Pump water passes through this piece on its way to the hose, and must leave it as a jet that draws in detergent. It lies in a 14 mm H7 bore, 29 mm long, and enters through a 15 mm bore at the outlet end. Count from the inlet end.

At 0 is a seat with a 5 mm hole. A 7 mm ball closes it from this side, lifts 3 mm, and needs a guide. Its spring, 6.5 mm outside, must end at 20 mm. At 7 mm a 3 mm hole in the bore's wall has to sense the pressure behind the ball. At 29 mm follows a venturi with a 6 mm entry, 4.5 mm deep, and a 2.5 mm throat; detergent enters there, and must stay sealed from the sensing hole. The flow is 11 L/min, the pressure up to 200 bar. Make 20,000 a year.

The piece is three things in line: a ball chamber, a seal and a jet. Turned brass suits all three and resists water and detergent.

The chamber is 9 mm wide and 20 mm deep, so the ball has 1 mm of play all round and the spring stands on its floor. A 3 mm cross hole at 7 mm meets the sensing hole. For the first 12 mm the outside is only 12 mm, which leaves a ring-shaped gap, so the two holes connect however the piece is turned.

A groove from 22 to 24.7 mm holds a 10.5 x 2 O-ring between the sensing side and the detergent side. It lies behind the chamber, where the bore is down to 4 mm and the wall under the groove is 3.4 mm.

The jet is 1.8 mm: 11 L/min through 2.54 mm² gives 72 m/s, aimed at the 2.5 mm throat.

The part in FreeCAD (millimetres):

```python
"""Injector."""

import FreeCAD as App
import Part
from FreeCAD import Vector

INJECTOR_X = 32
VENTURI_X = 61
INJECTOR_D = 14
STACK_ROOM = 20


def land(bore, start, end):
    """The lengths of a spigot that ends at end, with a groove from start for the 2 mm O-ring that seals it in a bore."""
    return (bore - 0.05, start), (bore - 3.2, start + 2.7), (bore - 0.05, end)


JET = 1.8
INJECTOR = [(12, 12), *land(INJECTOR_D, 22, VENTURI_X - INJECTOR_X)]

lengths = []
start = 0
for d, end in INJECTOR:
    lengths.append(Part.makeCylinder(d / 2, end - start, Vector(0, 0, start)))
    start = end
body = lengths[0].multiFuse(lengths[1:])
end_edges = [e for e in body.Edges if round(e.CenterOfMass.z, 3) in (0, VENTURI_X - INJECTOR_X)]
body = body.makeChamfer(0.3, end_edges)

stack_room = Part.makeCylinder(9 / 2, STACK_ROOM)
passage = Part.makeCylinder(4 / 2, 26)
jet = Part.makeCylinder(JET / 2, 4, Vector(0, 0, VENTURI_X - INJECTOR_X - 4))
cross_hole = Part.makeCylinder(3 / 2, 14, Vector(-7, 0, 7), Vector(1, 0, 0))

result = body.cut(stack_room).cut(passage).cut(jet).cut(cross_hole)
Part.show(result)
```
